Three corner posts of a handling gantry also carry an electrical box, and two of them lead cables up into the beam above.

Heights are from the post's lower end.
- It stands on a 340 mm square foot plate, whose anchor nuts lie on a 280 mm square, and carries a cap plate at 1,479 mm.
- Load at the top: 6 kN down, and 1.4 kN sideways when the bridge brakes. Sway under 0.5 mm.
- Any post takes either of two boxes, centred at 930 mm on one face. The small box has two M6 screws on the vertical centre line, 75 mm above and below. The large one has them 195 mm above and below, 40 mm to one side.
- Up to sixteen leads, a bundle 52 mm across, enter behind the box and leave through an 80 mm opening in the middle of the cap.
- Dry hall; 36 a year.

Sway decides the section, and the cables want a hollow one. I take 200 x 200 x 8 square tube in S235, sawn to 1,479 mm. As a cantilever under 1.4 kN it moves FL³/3EI = 0.2 mm, with I about 3.6 x 10^7 mm4. The vertical load adds only about 1 MPa.

The leads run up inside, so they need no separate duct. One 60 mm hole at 930 mm lets the 52 mm bundle in and leaves room for a thin grommet.

All four M6 holes are made in every post, so one drilled piece serves both boxes. The 8 mm wall is thick enough to hold the threads without nuts, which nobody could reach inside a closed tube. The holes go through that one wall only.

The part in OpenSCAD (millimetres):

```openscad
// Cable post, lying along X with its middle at the origin and its lower end toward -X.
//
// The heights named below count from the foot plate's underside, 20 mm under the post's lower end.

$fn = 96;
eps = 0.1;

BOX_SCREWS = [[-75, 0], [75, 0]];
MAIN_BOX_SCREWS = [[-195, 0], [195, 0]];
MAIN_BOX_ASIDE = -40;
CABLE_HOLE = 60;
FRAME_TUBE = [200, 200, 8];
HALF = FRAME_TUBE[0] / 2;
FOOT = [340, 340, 20];
POST_CAP = [410, 220, 18];
BEAM_SEAT = [410, 220, 23];
BEAM_TOP = 1740;
BEAM_Z = BEAM_TOP - HALF;
SEAT_Z = BEAM_Z - HALF - BEAM_SEAT[2];
POST_TOP = SEAT_Z - POST_CAP[2];
POST_L = POST_TOP - FOOT[2];
POST_Z = FOOT[2] + POST_L / 2;
BOX_Z = 950;

function shifted(points, x = 0, y = 0) = [for (p = points) p + [x, y]];

// Outside corner of a cold-formed hollow section, EN 10219.
function tube_radius(wall) = wall * (wall <= 6 ? 2 : 2.5);

module rounded_rectangle(w, h, r) {
    offset(r = r)
        square([w - 2 * r, h - 2 * r], center = true);
}

// Rectangular tube along X, centred.
module tube(section, length) {
    w = section[0];
    h = section[1];
    wall = section[2];
    rotate([90, 0, 90])
        linear_extrude(height = length, center = true)
            difference() {
                rounded_rectangle(w, h, tube_radius(wall));
                rounded_rectangle(w - 2 * wall, h - 2 * wall, tube_radius(wall) - wall);
            }
}

// Holes going down from z = 0.
module holes(diameter, points, depth) {
    for (p = points)
        translate([p[0], p[1], -depth])
            cylinder(d = diameter, h = depth + eps);
}

difference() {
    tube(FRAME_TUBE, POST_L);
    translate([BOX_Z - POST_Z, 0, HALF]) {
        holes(CABLE_HOLE, [[0, 0]], 10);  // behind the terminal box or a stop box
        holes(6, concat(BOX_SCREWS, shifted(MAIN_BOX_SCREWS, y = MAIN_BOX_ASIDE)), 10);
    }
}
```
